Design the wheel that takes the drive from a servo motor's pinion and passes it to a steel pinion on its own axis. Heights are from its underside, in mm.

- Driving pinion: 9 teeth, module 0.3, 20°, shift +0.4, axis 7.8 away; it covers the heights −0.35 to 0.9.
- Ratio 43:9.
- Driven pinion, on the same axis: its lower 0.8 is a toothed end, 10 teeth of module 0.3, shift +0.4, ground down to 3.2 diameter. The two must turn as one, with no play, and the pinion comes in from above.
- Side wall of the housing: 6.9 from the axis. Fixed part above: at 1.1, and the wheel floats up by 0.15.
- Load: 5.6 N at the teeth, 36 mN m, both ways; 2,900 rpm.
- Greased. 20,000 a year.

Tooth load decides the material: at the top of the float 5.6/(0.75 × 0.3 × 0.3) = 83 MPa at the root, with a form factor of 0.3. That is easy for brass, which needs no hardening, so the thin disc can't warp in a quench. It is turned from bar, broached and hobbed.

The ratio and centres give 43 teeth of module 0.3. With the shift of −0.4 that suits the pinion, the tips reach 6.63 mm, about 0.3 mm from the side wall.

I make it 0.8 mm thick, the full length of the pinion's toothed end. At the top of its float it stays 0.15 mm under the fixed part.

The bore is broached to the pinion's own tooth form, 0.016 mm tight. The teeth carry the torque, so the press only has to take out the play. A 120° countersink at the top opens to 3.5 mm, so the pinion finds its way in.

The part in FreeCAD (millimetres):

```python
"""First wheel."""

import FreeCAD as App
import Part
from FreeCAD import Vector
from math import acos, cos, degrees, pi, radians, sin, tan


def polar(radius, angle):
    return Vector(radius * cos(radians(angle)), radius * sin(radians(angle)), 0)


class Gear:
    def __init__(self, module, teeth, shift, thinning, pressure_angle=20):
        self.module = module
        self.teeth = teeth
        self.shift = shift
        self.thinning = thinning  # its half of the mesh's backlash
        self.pressure_angle = pressure_angle

    @property
    def pitch_r(self):
        return self.module * self.teeth / 2

    @property
    def tip_r(self):
        return self.pitch_r + self.module * (1 + self.shift)

    @property
    def root_r(self):
        return self.pitch_r - self.module * (1.25 - self.shift)


SHIFT = 0.4
FAST_THINNING = 0.02
WHEEL_1 = Gear(0.3, 43, -SHIFT, FAST_THINNING)
PINION_1 = Gear(0.3, 10, SHIFT, FAST_THINNING)
WHEEL_1_B = 0.8
SPIGOT_1_D = 3.2
SPIGOT_CHAMFER, MOUTH_ANGLE = 0.15, 120  # lead-ins of the spigots and of the wheels' toothed bores
PRESS = 0.016  # interference of the spigots


def tooth_half_angle(gear, r, thinning=0.0):
    alpha = radians(gear.pressure_angle)
    beta = acos(min(gear.pitch_r * cos(alpha) / r, 1))
    thickness = gear.module * (pi / 2 + 2 * gear.shift * tan(alpha)) - gear.thinning - thinning
    return degrees(thickness / (2 * gear.pitch_r) + (tan(alpha) - alpha) - (tan(beta) - beta))


def teeth(gear, tip_r=None, under=0.0):
    """Involute teeth, the first on +X. tip_r: turned down to this; under: smaller all round by this."""
    root, tip = gear.root_r - under, (tip_r or gear.tip_r) - under
    foot = max(root, gear.pitch_r * cos(radians(gear.pressure_angle)))
    flank = [(r, tooth_half_angle(gear, r, 2 * under)) for r in (foot, (foot + tip) / 2, tip)]
    pitch = 360 / gear.teeth
    foot_angle = flank[0][1]
    edges = []
    for k in range(gear.teeth):
        mid = k * pitch
        rising = [polar(r, mid - a) for r, a in flank]
        falling = [polar(r, mid + a) for r, a in reversed(flank)]
        root_start = polar(root, mid + foot_angle)
        root_end = polar(root, mid + pitch - foot_angle)
        if foot > root:
            edges.append(Part.LineSegment(polar(root, mid - foot_angle), rising[0]).toShape())
        edges.append(Part.Arc(*rising).toShape())
        edges.append(Part.Arc(rising[-1], polar(tip, mid), falling[0]).toShape())
        edges.append(Part.Arc(*falling).toShape())
        if foot > root:
            edges.append(Part.LineSegment(falling[-1], root_start).toShape())
        edges.append(Part.Arc(root_start, polar(root, mid + pitch / 2), root_end).toShape())
    return Part.Face(Part.Wire(edges))


def wheel_bore(gear, spigot_d):
    return teeth(gear, spigot_d / 2, PRESS / 2)


def mouth_d(spigot_d):
    return spigot_d + 2 * SPIGOT_CHAMFER


def make_first_wheel():
    wheel = teeth(WHEEL_1).extrude(Vector(0, 0, WHEEL_1_B))
    mouth_r = mouth_d(SPIGOT_1_D) / 2
    mouth = Part.makeCone(mouth_r, 0, mouth_r / tan(radians(MOUTH_ANGLE / 2)),
                          Vector(0, 0, WHEEL_1_B), Vector(0, 0, -1))
    bore = wheel_bore(PINION_1, SPIGOT_1_D).extrude(Vector(0, 0, WHEEL_1_B))
    return wheel.cut(mouth).cut(bore)


result = make_first_wheel()
Part.show(result)
```
